The rotor of a two-pole motor turns at 1800 rpm either way on this part, which passes up to 1.2 N m to a gearbox. With heights from the motor's rear face, it carries a 10 mm bore bearing from 4 to 13 mm, a commutator of 14 mm bore from 14 to 37, laminations of 16 mm bore from 48 to 103 and a 15 mm bore bearing from 119 to 130; an insulating collar of 19.2 mm smallest bore surrounds it from 103 to 116, and from 144 it enters a 14 mm socket 25 mm deep, driven by a key 5 mm wide and 16 mm long. The rotor runs 0.6 mm from its magnets, whose 1.3 mWb crosses the shaft too, and 10,000 are made a year.

Strength is no issue: 1.2 N m on the 11 mm left beside the keyway is about 5 MPa. The bores set the diameters, and the small air gap asks for stiffness and true journals. The steel must also be magnetic, since flux crosses it, so it is C45, turned and ground.

- **Order of steps:** 10, 14, 15.7, 16.1 and 19 mm from the rear, so commutator and laminations slide on from that end, and the laminations stop at the 19 mm shoulder at 103 mm.
- **Grip:** the lamination seat is knurled to 16.09 mm, 0.09 over the punched bore. The commutator's is only 0.03 over, as its phenolic core could crack.
- **Journals:** ground 0.006 mm over size at the rear and 0.012 at the front.
- **Drive end:** 13.98 mm, so the socket slides on by hand, with a keyway 3 mm deep. It ends at 164 mm, clear of the socket's floor.

The part in FreeCAD (millimetres):

```python
"""Armature shaft."""

import math
import FreeCAD as App
import Part
from FreeCAD import Vector

SLIP = 0.04  # half of it comes off the drive end's diameter
TIGHT = 0.09  # a third of it goes on the diameter of the commutator's seat, to spare the phenolic
K6 = 0.012  # on the diameter of the front bearing's journal; half of it on the rear one's
REAR_BEARING, FRONT_BEARING = (10, 30, 9), (15, 35, 11)  # 6200, 6202
REAR_H, TUBE_L, FRONT_H = 32, 78, 20
FRONT_Z = REAR_H + TUBE_L
MOTOR_FACE = FRONT_Z + FRONT_H
WAVE_SEAT, WAVE_H = 2.5, 1.5
REAR_BEARING_Z = WAVE_SEAT + WAVE_H
REAR_BOSS_Z = REAR_BEARING_Z + REAR_BEARING[2]
FRONT_BEARING_Z = MOTOR_FACE - FRONT_BEARING[2]
CORE_BORE = 16
CORE_GRIP = 0.09
LAMINATION_T = 0.5
LAMINATIONS = 110
STACK_Z, STACK_L = 48, LAMINATIONS * LAMINATION_T
STACK_TOP = STACK_Z + STACK_L
COMMUTATOR_BORE = 14
COMMUTATOR_Z = 14
COMMUTATOR_L = 20
COMMUTATOR_NECK = 3  # the commutator's core reaches this far past its body, toward the laminations
SHOULDER_D, DRIVE_D, DRIVE_L = 19, 14, 34
KEY_W = 5
KEY_L = 16
KEY_DEPTH = 3
KEY_Z = MOTOR_FACE + 24


def half_section(points):
    """An outline of radii and heights, to revolve about z."""
    corners = [Vector(r, 0, z) for r, z in points]
    return Part.Face(Part.makePolygon(corners + corners[:1]))


def turned(points):
    return half_section(points).revolve(Vector(0, 0, 0), Vector(0, 0, 1), 360)


def inside(contour):
    """The solid within this contour, closed to the axis at both ends."""
    return turned([(0, contour[0][1]), *contour, (0, contour[-1][1])])


def stepped(steps):
    """A shaft's contour from rows of (diameter, from, to, chamfer at from, chamfer at to)."""
    points = []
    for d, z0, z1, c0, c1 in steps:
        r = d / 2
        points += [(r - c0, z0), (r, z0 + c0)] if c0 else [(r, z0)]
        points += [(r, z1 - c1), (r - c1, z1)] if c1 else [(r, z1)]
    return [p for k, p in enumerate(points) if not k or math.dist(p, points[k - 1]) > 1e-6]


COMMUTATOR_TOP = COMMUTATOR_Z + COMMUTATOR_L + COMMUTATOR_NECK
SHAFT_ENDS, JOURNAL_TOP = (REAR_BEARING_Z - 0.5, MOTOR_FACE + DRIVE_L), MOTOR_FACE + 1
SHAFT_CONTOUR = stepped([
    (REAR_BEARING[0] + K6 / 2, SHAFT_ENDS[0], REAR_BOSS_Z, 0.5, 0), (COMMUTATOR_BORE + TIGHT / 3, REAR_BOSS_Z, COMMUTATOR_TOP, 0.5, 0), (CORE_BORE - 0.3, COMMUTATOR_TOP, STACK_Z - 1, 0.2, 0),
    (CORE_BORE + CORE_GRIP, STACK_Z - 1, STACK_TOP, (CORE_GRIP + 0.3) / 2, 0), (SHOULDER_D, STACK_TOP, FRONT_BEARING_Z, 0, 0.3), (FRONT_BEARING[0] + K6, FRONT_BEARING_Z, JOURNAL_TOP, 0, (FRONT_BEARING[0] + K6 - DRIVE_D + SLIP / 2) / 2),
    (DRIVE_D - SLIP / 2, JOURNAL_TOP, SHAFT_ENDS[1], 0, 0.8)])

shaft = inside(SHAFT_CONTOUR)

key_x = DRIVE_D / 2 - KEY_DEPTH
key_r = KEY_W / 2
key_low, key_high = KEY_Z - KEY_L / 2, KEY_Z + KEY_L / 2
a = Vector(key_x, key_r, key_low + key_r)
b = Vector(key_x, key_r, key_high - key_r)
c = Vector(key_x, -key_r, key_high - key_r)
d = Vector(key_x, -key_r, key_low + key_r)
keyway = Part.Wire([
    Part.LineSegment(a, b).toShape(),
    Part.Arc(b, Vector(key_x, 0, key_high), c).toShape(),
    Part.LineSegment(c, d).toShape(),
    Part.Arc(d, Vector(key_x, 0, key_low), a).toShape(),
])
shaft = shaft.cut(Part.Face(keyway).extrude(Vector(KEY_W, 0, 0)))

result = shaft
Part.show(result)
```
